- A robot's elbow joint is a barrel of 70 mm diameter lying across the arm. Covers above and below it have edges 37.8 mm from its axis, and the lower one swings round it. The gap of 2.8 mm could nip skin or swallow crumbs; this part fills it.
- Positions along the barrel, from the arm's middle: the link's ring starts at +30, and the swinging forearm's buttress at +29.5. On the other side, flat plugs and their leads enter the barrel from −37 outward.
- The link's saddle lies on top of the barrel from +21.5 outward, from 4 mm ahead of the barrel's axis to its rear, and reaches down to 20 mm above the axis.
- The part stays with the barrel and slides on from its end. The barrel gets warm.
- No load but touch. 100 a year.

The gap is a thin ring, so the part is a sleeve: bore 70.2 mm to slip over the barrel, outside 74.4 mm. That leaves 0.6 mm to the covers' edges, too little for skin. The wall comes to 2.1 mm, which sintered nylon makes without trouble and which is stiff enough once glued to the barrel.

It runs from −35 to +29. One end stays short of the plugs, the other passes the forearm's buttress with 0.5 mm. Both rims are bevelled by 0.8 mm.

At the top, on the link's side, a corner is cut away from +21 outward for the saddle, with half a millimetre to spare along the barrel and 1 mm in front. A slit along the front lets the sleeve spring a little as it slides on. It is only 1 mm wide, because the lower cover's edge sweeps across it as the elbow bends: an opening of 30 mm would leave the gap there at 2.8 mm, and a finger could be nipped against its rim. Printing makes these cuts with the sleeve in one go; from tube they'd be two milling jobs on a thin, springy ring.

The model, in CadQuery:

```python
"""Elbow guard. Fills the gap between the barrel and the covers above and below it, of which the lower swings round it. Its axis is z, counted from the arm's middle; x points to the front and y down."""

import cadquery as cq

BODY_D = 70
NECK_W = 48
SADDLE_X = 21.5
ELBOW_AHEAD = 20
SLEEVE_R, SLEEVE_X, ELBOW_SLIT = 37.2, (-35, 29), 1


def block(x0, x1, y0, y1, z0, z1):
    return cq.Workplane("XY", origin=(x0, y0, z0)).box(x1 - x0, y1 - y0, z1 - z0, centered=False)


result = (
    cq.Workplane("XY", origin=(0, 0, SLEEVE_X[0]))
    .circle(SLEEVE_R)
    .extrude(SLEEVE_X[1] - SLEEVE_X[0])
    .edges("%CIRCLE")
    .chamfer(0.8)
    .faces(">Z")
    .workplane()
    .hole(BODY_D + 0.2)
    .cut(block(0, 50, -ELBOW_SLIT / 2, ELBOW_SLIT / 2, -50, 50))  # lets it spring as it slides on; too narrow for a finger
    .cut(block(-50, NECK_W / 2 - ELBOW_AHEAD + 1, -50, -19, SADDLE_X - 0.5, 50))  # the link's saddle
)
```
